- Backs and centres the diamond blade of a tile saw at 12,000 rpm.
- Datum: the blade's mid-plane; sizes run toward the motor.
- Blade: core 1.2 mm thick, bore 22.23 mm.
- Spindle: nose 14 mm across with two flats 12 mm apart. An 18 mm shoulder at 5 mm stops this part.
- Outer flange: 35 mm across, bears on the blade from 27 mm outward. Its recess goes back to -1.2 mm.
- An M8 bolt squeezes the stack.
- Fixed parts start at 7 mm, but two screw heads stand ahead of that, from a radius of 20 mm outward.
- The blade may bind with 1.5 N·m.
- It comes off by hand at blade changes, in slurry.
- 30,000 a year.

Friction drives the blade, so the face matches the outer flange at 35 mm. At a mean radius of 15.5 mm, 1.5 N·m is 97 N, and two faces at a friction of 0.15 need 97 / 0.3 = 323 N of clamping. The bolt gives many times that.

The spigot is 22.18 mm, which lets the blade sit at most 0.025 mm off the flange's centre. It ends at -0.8 mm: right through the core, but 0.4 mm short of the recess's floor, so the bolt squeezes the blade and not the spigot.

The bore copies the spindle's flats with 0.1 mm of play, enough to slide off by hand; that can add 0.05 mm off centre. The back stands on the shoulder at 5 mm.

Bolt steel 23MnB4 is cold headed and pierced. Spigot and face are then turned true to the back, as they set the blade's run-out. The flats are broached, and the piece is tempered and blackened.

The model, in CadQuery:

```python
"""Inner flange. Its spigot fits the standard 22.23 bore of diamond blades."""

import cadquery as cq

CORE_T = 1.2
NOSE_D = 14
NOSE_FLATS = 12
COLLAR_Y = 5
FLANGE_D = 35
SPIGOT_D = 22.18
SPIGOT_END = -0.8
FLAT_PLAY = 0.1


def turned(*profile):
    """A solid of revolution about z, from (diameter, z) corners."""
    return (
        cq.Workplane("XZ")
        .polyline([(d / 2, z) for d, z in profile])
        .close()
        .revolve(360, (0, 0, 0), (0, 1, 0))
    )


def flats_bore(play=0):
    bore = cq.Workplane("XY").circle((NOSE_D + play) / 2).extrude(COLLAR_Y, both=True)
    flats = cq.Workplane("XY").box(NOSE_FLATS + play, 2 * NOSE_D, 2 * COLLAR_Y)
    return bore.intersect(flats)


face = CORE_T / 2
flange = turned(
    (0, SPIGOT_END),
    (SPIGOT_D, SPIGOT_END),
    (SPIGOT_D, face),
    (FLANGE_D, face),
    (FLANGE_D, COLLAR_Y - 1),
    (FLANGE_D - 2, COLLAR_Y),
    (0, COLLAR_Y),
).cut(flats_bore(FLAT_PLAY))

result = flange
```
